- Leads a furnace's cooling air up from the roof and carries the exhaust flange.
- Roof: an opening of 147 mm. A 2 mm stainless ring with a 150 mm bore is welded on at the foot and screwed down.
- Flange: aluminium, about 5 kg with the damper on it, and with a socket of 150.2 mm, 15 mm deep, in its underside. Above the socket its bore is 108 mm. A second ring with a 150 mm bore lies against that underside.
- Both rings are screwed from the space between them, which needs at least 70 mm for a key.
- A 6 mm stainless sensing tube is welded along the inside.
- Flow: 400 m³/h of warm air. It stays in view.
- 20 a year.

The rings and the socket ask for 150 mm outside, and the roof's opening for 147 mm inside. Tube of 150 × 1.5 mm gives both, so the air meets no step at the roof. It meets one at the pipe's top, where the flange narrows to 108 mm. At 400 m³/h it moves at 0.111 / 0.0170 = 6.5 m/s.

The material is 304, because both rings and the sensing tube are welded to it and are stainless too. The 50 N from above is nothing for this section; the wall is there for the welds.

Length is the free choice. I saw it to 97 mm: 15 mm fill the socket and 82 mm stay between roof and flange. With a 2 mm ring at each end, 78 mm remain for the key. A longer pipe would only raise the furnace. The outside is polished.

CAD program (CadQuery, mm):

```python
"""Stack pipe."""

import cadquery as cq

SKIN = 1.5
STACK_D = 150
STACK_H = 97


def make_ring(outside, inside, high):
    return cq.Workplane("XY").circle(outside / 2).circle(inside / 2).extrude(high)


def make_stack_pipe():
    return make_ring(STACK_D, STACK_D - 2 * SKIN, STACK_H)


result = make_stack_pipe()
```
